- Part: the end closure of a servo motor's terminal housing, taken off to reach the resolver and the cable ends.
- Housing end: an octagon 155 mm across, its corners cut by 38 mm, with a 136 mm bore.
- Fastening points: four M5 screws that run through the housing into the shield behind it, on a 157 mm circle, at 27 degrees from one flat's middle and every 90 degrees.
- No cable passes through this end.
- The motor stands in the open on a robot, where people may lean on it.
- Volume: 48 a year.

With no cable to pass and nothing to locate, this can be a flat plate. I cut it by laser from 5 mm sheet of 5052-H32, outline and holes in one go, and paint it.

The outline repeats the housing's octagon, so the edges run flush. The four holes are 5.5 mm, ordinary clearance for M5, because the screws only clamp. Their pattern isn't symmetrical about the flats, so the plate has a right and a wrong face. Turned over, its holes miss the threads, which shows at once.

The plate spans a 136 mm bore and is held at four points only. Thin sheet would bow between them and give under a hand. 5 mm stays flat and needs no ribs or folded rim.

The model, in build123d:

```python
"""Large motor lid. z is measured from the motor's mounting face, so the plate lies from 240 to 245."""

import math
from collections import namedtuple
from build123d import *

STOCK = 3  # left on cast faces that are machined
LEAD = 0.5  # lead-in chamfer
PITCH = {3: 0.5, 4: 0.7, 5: 0.8, 6: 1, 8: 1.25, 10: 1.5, 12: 1.75, 16: 2, 24: 3}
CLEARANCE = {3: 3.4, 4: 4.5, 5: 5.5, 6: 6.6, 8: 9, 10: 11, 12: 13.5, 16: 17.5}
Seal = namedtuple("Seal", "bore d width")
Motor = namedtuple("Motor", "width corner length pilot pilot_h pcd screw flange rear shield lid tie tie_pcd tie_angle seal front back front_z stator bored air hub stack coil brake resolver nose torque holds lead")
MOTORS = {
    "Large": Motor(155, 38, 245, 130, 4, 184, 10, 22, 180, 15, 5, 5, 157, 27, Seal(30, 47, 7), "6206", "6204", 9, 146, 10, 104, 44, (28, 128), 11, (112, 35, 24, 5), (52, 16, 12), (28, 58), 26, 35, (3.6, 9)),
    "Medium": Motor(130, 34, 242, 110, 4, 150, 8, 22, 180, 15, 5, 5, 130, 27, Seal(25, 40, 7), "6205", "6204", 10, 115, 4, 70, 36, (38, 128), 10, (92, 35, 24, 5), (52, 16, 12), (24, 53), 13, 20, (2.8, 7)),
    "Small": Motor(80, 22, 172, 60, 3, 92, 5, 12, 125, 10, 5, 4, 76, 25, Seal(17, 30, 7), "6003", "6001", 8, 68, 4, 42, 22, (28, 86), 7, (52, 26, 15, 3), (37, 14, 8), (10, 8), 3, 5, (1.6, 4)),
}
GLANDS, GLAND_Y = {"Cable gland": (16, 19, 10.5), "Power gland": (20, 24, 13.5)}, 14  # thread, across the flats, bore


def polar(radius, angle, about=(0, 0)):
    return about[0] + radius * math.cos(math.radians(angle)), about[1] + radius * math.sin(math.radians(angle))


WAYS = {"+X": (1, 0, 0), "-X": (-1, 0, 0), "+Y": (0, 1, 0), "-Y": (0, -1, 0), "+Z": (0, 0, 1), "-Z": (0, 0, -1)}
Holes = namedtuple("Holes", "way spots d depth thread length sink reamed", defaults=(0, 0, None, False))  # way: out of the metal; sink: (diameter, height) above the spot
Seat = namedtuple("Seat", "way at d depth stock hole", defaults=(0, STOCK + 2, 0))  # a round face or bore; stock: above it; hole: what is open already
Flat = namedtuple("Flat", "way at size stock corner", defaults=(STOCK + 2, 10))  # a rectangular face or pocket


def facing(way, at=(0, 0, 0)):
    return Plane(at, x_dir=(0, 1, 0) if "X" in way else (1, 0, 0), z_dir=WAYS[way])


def on(axis, level, points):
    """Points in space from points on a face square to the axis."""
    return [Vector({"X": (level, a, b), "Y": (a, level, b), "Z": (a, b, level)}[axis]) for a, b in points]


def ring(pcd, angles, about=(0, 0)):
    return [polar(pcd / 2, a, about) for a in angles]


def spaced(count, first=0):
    return [first + 360 * k / count for k in range(count)]


def quartered(quarter):
    """A whole outline from the quarter that runs from +x to +y."""
    half = [*quarter, *((-x, y) for x, y in quarter[::-1] if x)]
    return [*half, *((x, -y) for x, y in half[::-1] if y)]


def rounded(points, radius=0):
    """A closed outline; a corner's own radius may follow its two coordinates."""
    corners, edges = [Vector(p[0], p[1]) for p in points], []
    ends = []
    for k, p in enumerate(corners):
        r = points[k][2] if len(points[k]) > 2 else radius
        a, b = (corners[k - 1] - p).normalized(), (corners[(k + 1) % len(corners)] - p).normalized()
        half = math.radians(a.get_angle(b)) / 2
        ends.append((p + a * (r / math.tan(half)), p + (a + b).normalized() * (r / math.sin(half) - r), p + b * (r / math.tan(half))) if r else (p,))
    for this, following in zip(ends, ends[1:] + ends[:1]):
        edges += [Edge.make_three_point_arc(*this)] if len(this) > 1 else []
        edges.append(Edge.make_line(this[-1], following[0]))
    return Wire(edges)


def box_outline(x0, x1, y0, y1):
    return [(x0, y0), (x1, y0), (x1, y1), (x0, y1)]


def level(axis, at):
    """The plane square to an axis, on which points read (y, z), (x, z) or (x, y)."""
    return {"X": Plane.YZ.offset(at), "Y": Plane.XZ.offset(-at), "Z": Plane.XY.offset(at)}[axis]


def prism(axis, start, end, wire):
    return Solid.extrude(level(axis, start) * Face(wire), Vector(WAYS["+" + axis]) * (end - start))


def turned(axis, contour, about=(0, 0)):
    """A solid of revolution from corners (diameter, level) or (diameter, level, radius)."""
    section = Plane.XZ * Face(rounded([(p[0] / 2, *p[1:]) for p in contour]))
    return facing("+" + axis, on(axis, 0, [about])[0]) * Solid.revolve(section, 360, Axis.Z)


def tapped(way, spots, size, length, depth=None, pitch=None):
    pitch = pitch or PITCH[size]
    return Holes(way, spots, round(size - pitch + 0.01, 1), depth or length + 3 * pitch, (size, pitch), length)


def cutter(cut):
    """What one machined feature takes away, about its own z."""
    if isinstance(cut, Flat):
        return prism("Z", 0, cut.stock, rounded(box_outline(-cut.size[0] / 2, cut.size[0] / 2, -cut.size[1] / 2, cut.size[1] / 2), cut.corner))
    if isinstance(cut, Seat):
        mouth = [(cut.d, -cut.depth), (cut.d, -LEAD), (cut.d + 2 * LEAD, 0)] if cut.depth and not cut.stock else [(cut.d, -cut.depth), (cut.d, cut.stock)]
        return turned("Z", [(0, -cut.depth), *mouth, (0, cut.stock)])
    wide = cut.thread[0] if cut.thread else cut.d
    shank = [(cut.d, -cut.depth), (cut.d, -cut.length), (wide, -cut.length)] if cut.thread and cut.length < cut.depth else [(wide, -cut.depth)]
    head = [(wide, 0), (cut.sink[0], 0), cut.sink] if cut.sink else [(wide, 1)]
    return turned("Z", [(0, -cut.depth), *shank, *head, (0, head[-1][1])])


def machined(cuts):
    """The solids that a table of faces, seats and holes takes away."""
    return [facing(cut.way, at) * cutter(cut) for cut in cuts.values() for at in (cut.spots if isinstance(cut, Holes) else [cut.at])]


def octagon(m):
    half = m.width / 2
    return quartered([(half, half - m.corner), (half - m.corner, half)])


def lid_spots(m):
    """The lid's screws have threads of their own in the shield, so brake and resolver stay fast when it is taken off."""
    return ring(m.tie_pcd, spaced(4, m.tie_angle))


def gland_z(m):
    return m.length - m.lid - 20


def gland_holes(m):
    """The large motors take two cables through the terminal housing's side, the small ones one through the lid."""
    if m.width < 100:
        return {"Cable gland": tapped("+Z", [Vector(0, 0, m.length)], GLANDS["Cable gland"][0], m.lid + 1, m.lid + 1, 1.5)}
    return {name: tapped("+X", [Vector(m.width / 2, y, gland_z(m))], GLANDS[name][0], 20, 20, 1.5) for name, y in (("Power gland", -GLAND_Y), ("Cable gland", GLAND_Y))}


def motor_lid_sketch(m):
    with BuildSketch() as lid:
        Polygon(*octagon(m), align=None)
        with Locations(*lid_spots(m)):
            Circle(CLEARANCE[m.tie] / 2, mode=Mode.SUBTRACT)
    return lid.sketch


size = "Large"

m = MOTORS[size]
with BuildPart() as lid:
    extrude(Pos(0, 0, m.length - m.lid) * motor_lid_sketch(m), m.lid, dir=(0, 0, 1))
    if m.width < 100:
        add(machined(gland_holes(m)), mode=Mode.SUBTRACT)

result = lid.part
```
